Our catamaran has to stand on concrete with an echo sounder hanging just ahead of its bows. I'm after the forward foot under each hull. Take the keel at the foot's middle as datum. The boat's other two ground points are 1,420 mm aft and 120 mm lower. The sounder's face is 70 mm wide, centred 558 mm ahead and 30 mm higher, and should clear flat ground by 25 mm or more. The hull's underside there is rounded to a radius of about 46 mm and rises forward by 2.6 degrees; it is thin plastic. Each foot carries about 310 N, gets dragged over slipways, and runs under water at 1 m/s. Sun, salt and fresh water. Two per boat, twelve boats a year.

Without a foot, the ground line from the aft points through the keel would pass above the sounder's face, so the sounder would land first. A depth of 40 mm lowers that line to about 37 mm below the sounder, which leaves some room for the rubber to squash.

EPDM stands sun and salt water, and spares the thin hull when the boat is set down. Stock fender profiles don't come in the section below, so the 24 shoes a year are sawn from solid EPDM sheet 30 mm thick, and their hollow and corners are ground.

The top is hollowed by 2.5 mm over its 30 mm width, which matches the hull's 46 mm radius and gives an even glue line. Polyurethane adhesive hardly grips bare EPDM, so the hollow is roughened and coated with the adhesive maker's primer for EPDM before gluing. The sides taper to a 22 mm sole with 5 mm corners. Both ends are sawn at 45 degrees, from 200 mm at the keel to 120 mm at the sole, so that the shoe rides over edges and isn't peeled off. On the sole, 310 N makes only about 0.2 MPa.

CAD program (FreeCAD, mm):

```python
"""Keel shoe."""

import math
import FreeCAD as App
import Part
from FreeCAD import Vector

SHOE_LENGTH, SHOE_DEPTH, SHOE_WIDTHS, SHOE_HOLLOW, SHOE_RAKE = 200, 40, (30, 22), 2.5, 45
SIDES = (-1, 1)  # aft end, fore end


def shoe_section(x):
    root, sole = (width / 2 for width in SHOE_WIDTHS)
    points = [
        Vector(x, -root, SHOE_HOLLOW),
        Vector(x, -sole, -SHOE_DEPTH),
        Vector(x, sole, -SHOE_DEPTH),
        Vector(x, root, SHOE_HOLLOW),
    ]
    edges = [Part.LineSegment(a, b).toShape() for a, b in zip(points, points[1:])]
    edges.append(Part.Arc(points[-1], Vector(x, 0, 0), points[0]).toShape())
    return Part.Face(Part.Wire(edges))


shoe = shoe_section(-SHOE_LENGTH).extrude(Vector(2 * SHOE_LENGTH, 0, 0))
sole_edges = [
    e for e in shoe.Edges
    if abs(e.CenterOfMass.x) < 0.001 and abs(e.CenterOfMass.z + SHOE_DEPTH) < 0.001
]
shoe = shoe.makeFillet(5, sole_edges)

# Side view between the two raked ends, wider and taller than the shoe
rake = math.tan(math.radians(SHOE_RAKE))
y = -SHOE_WIDTHS[0]
aft, fore = (Vector(s * (SHOE_LENGTH / 2 + SHOE_DEPTH * rake), y, SHOE_DEPTH) for s in SIDES)
apex = Vector(0, y, -SHOE_LENGTH / 2 / rake)
profile = Part.Face(Part.makePolygon([aft, apex, fore, aft]))

result = shoe.common(profile.extrude(Vector(0, 2 * SHOE_WIDTHS[0], 0)))
Part.show(result)
```
